This is the middle of a rover's rocker: it joins two arms to the pivot shaft. We build 6 a year.

Datum is the pivot axis and the plane 3 mm outside the body's wall, with outward positive. The shaft ends in a flange, 33.95 mm across, whose face lies at 3 mm. It has four M3 threads on a 26 mm circle, at 45° to the vertical, and a 3 mm pin standing 3 mm out, 13 mm above the axis.

The arms lie at 11 mm and slope down by 21.4° fore and aft. Each has a 13.95 x 18 mm spigot with a flat 7 mm from its shoulder, and a 9 mm bore. The shoulders stand 51 mm from the axis. A 4 mm lead runs from each arm into the shaft's 14 mm bore.

Each arm brings up to 27 N m of bending, and the shaft takes 17 N m of twist. The wheels stay 76 mm from the axis. A flat cover will close the outside against dust.

Two sloping sockets, a flange seat and room for the leads meet in one piece, so I mill it from 6061 plate.

It is 22 mm thick, with the arms in its middle plane; a 14 mm socket then has 4 mm of metal on either side. The sockets are 19 mm deep, 1 mm more than the spigots, so that the shoulders seat first. An M3 thread from the outer face meets each spigot's flat.

On the inner face a 34 mm recess, 3 mm deep, centres the flange. From outside a 34 mm pocket leaves a 3.5 mm floor for the four screws and the pin. At 17 N m each screw bears 17000/13/4 = 327 N. The pocket also gives the leads room to turn: 9 mm holes bring them in from the arms, and an 18 mm hole lets them into the shaft.

Four M3 threads, 7 mm deep, hold the cover.

The part in build123d (millimetres):

```python
"""Rocker centre."""

import math
from build123d import *

def polar(radius, angle):
    return radius * math.cos(math.radians(angle)), radius * math.sin(math.radians(angle))


def ring(count, diameter, start=0):
    return [polar(diameter / 2, start + 360 * k / count) for k in range(count)]


def grid(xs, ys):
    return [(x, y) for x in xs for y in ys]


PITCH = {2.5: 0.45, 3: 0.5, 4: 0.7, 5: 0.8}
CLEAR = {2.5: 2.9, 3: 3.4, 4: 4.5, 5: 5.5}
DRILL_POINT = 118
LEAD_IN = 0.4
SHORT_THREAD = 7
WHEELBASE = 370
PIVOT_Z = 195
RIM_D, GROUSER_H = 200, 22.5
AXLE_Z = RIM_D / 2 + GROUSER_H
ARM_ANGLE = math.degrees(math.atan2(PIVOT_Z - AXLE_Z, WHEELBASE / 2))
ARM_Y = 136
CENTRE_Y = 125
CENTRE_T = 22
CENTRE_END = 51
CENTRE_END_W = 27
ARM_BORE = 9
ROOT_SPIGOT = 14
ROOT_L = 18
ARM_SCREW_IN = 7  # set screws, from each shoulder
ARM_WAYS = (-ARM_ANGLE, 180 + ARM_ANGLE)
ARM_SCREWS = [polar(CENTRE_END - ARM_SCREW_IN, a) for a in ARM_WAYS]
COVER_SCREWS = grid((-24.5, 24.5), (9.5,)) + grid((-34, 34), (-24,))
CENTRE_POCKET, CENTRE_FLOOR, CENTRE_RECESS, CENTRE_BORE = 34, 6.5, 3, 18
SHAFT_FLANGE_D = 34
PIN_D = 3
SHAFT_SCREWS, SHAFT_DOWEL = ring(4, 26, 45), (0, 13)


def outline(corners, plane=Plane.XY):
    """A face through corners (x, y, radius); the radius may be left off."""
    with BuildSketch() as sketch:
        Polygon(*[c[:2] for c in corners], align=None)
        for x, y, *radius in corners:
            if radius:
                fillet(sketch.vertices().sort_by_distance((x, y, 0))[0], radius[0])
    return plane * sketch.sketch.face()


def facing(point, way):
    """A place whose z points out of the face at point."""
    return Plane(origin=point, z_dir=way).location


def on_top(points, z):
    return [Pos(x, y, z) for x, y in points]


def underneath(points, z):
    return [Pos(x, y, z) * Rot(180, 0, 0) for x, y in points]


def point_length(d):
    return d / 2 / math.tan(math.radians(DRILL_POINT / 2))


def drill(places, d, depth, point=True):
    """Holes from each place down its z, depth deep at full size."""
    tip = point_length(d) * point
    bit = Solid.revolve(outline([(0, 0), (0, -depth - tip), (d / 2, -depth), (d / 2, 0)], Plane.XZ), 360, Axis.Z)
    add([place * bit for place in places], mode=Mode.SUBTRACT)


def core_depth(size, depth):
    return depth + 3 * PITCH[size]


def tap(places, size, depth):
    """Blind threads, with the core hole three pitches deeper."""
    drill(places, size - PITCH[size], core_depth(size, depth))
    drill(places, size, depth, point=False)


def bore(places, d, depth, floor=()):
    """Seats with a lead-in; the floor is flat, or runs through the given (radius, depth)."""
    corners = [(0, 0), (d / 2 + LEAD_IN, 0), (d / 2, LEAD_IN), (d / 2, depth), *(floor or [(0, depth)])]
    seat = Solid.revolve(outline([(r, -z) for r, z in corners], Plane.XZ), 360, Axis.Z)
    add([place * seat for place in places], mode=Mode.SUBTRACT)


def pilot_drill(d):
    """The stock drill that goes before a reamer."""
    return round(d - 0.2, 1) if d <= 13 else round(d) - 0.5


def centre_outline():
    (x, y), (u, v) = polar(CENTRE_END, -ARM_ANGLE), polar(CENTRE_END_W / 2, 90 - ARM_ANGLE)
    half = [(14, -24, 30), (x - u, y - v), (x + u, y + v), (13, 22.5, 12)]
    return outline(half + [(-x, *rest) for x, *rest in half[::-1]])


ARM_SOCKETS = [((*polar(CENTRE_END, a), ARM_Y - CENTRE_Y), (*polar(1, a), 0)) for a in ARM_WAYS]

sockets = [facing(*s) for s in ARM_SOCKETS]
with BuildPart() as centre:
    extrude(centre_outline(), amount=CENTRE_T)
    drill([Pos(0, 0, CENTRE_T)], CENTRE_POCKET, CENTRE_T - CENTRE_FLOOR, point=False)
    drill([Pos(0, 0, CENTRE_FLOOR)], CENTRE_BORE, CENTRE_FLOOR, point=False)
    bore(underneath([(0, 0)], 0), SHAFT_FLANGE_D, CENTRE_RECESS)
    drill(on_top(SHAFT_SCREWS, CENTRE_FLOOR), CLEAR[3], CENTRE_FLOOR, point=False)
    drill(on_top([SHAFT_DOWEL], CENTRE_FLOOR), PIN_D + 0.1, CENTRE_FLOOR, point=False)
    drill(sockets, pilot_drill(ROOT_SPIGOT), ROOT_L + 1)
    bore(sockets, ROOT_SPIGOT, ROOT_L + 1)
    drill(sockets, ARM_BORE, CENTRE_END - CENTRE_POCKET / 2 + 2, point=False)
    drill(on_top(ARM_SCREWS, CENTRE_T), 3, CENTRE_T / 2, point=False)
    tap(on_top(COVER_SCREWS, CENTRE_T), 3, SHORT_THREAD)

result = centre.part
```
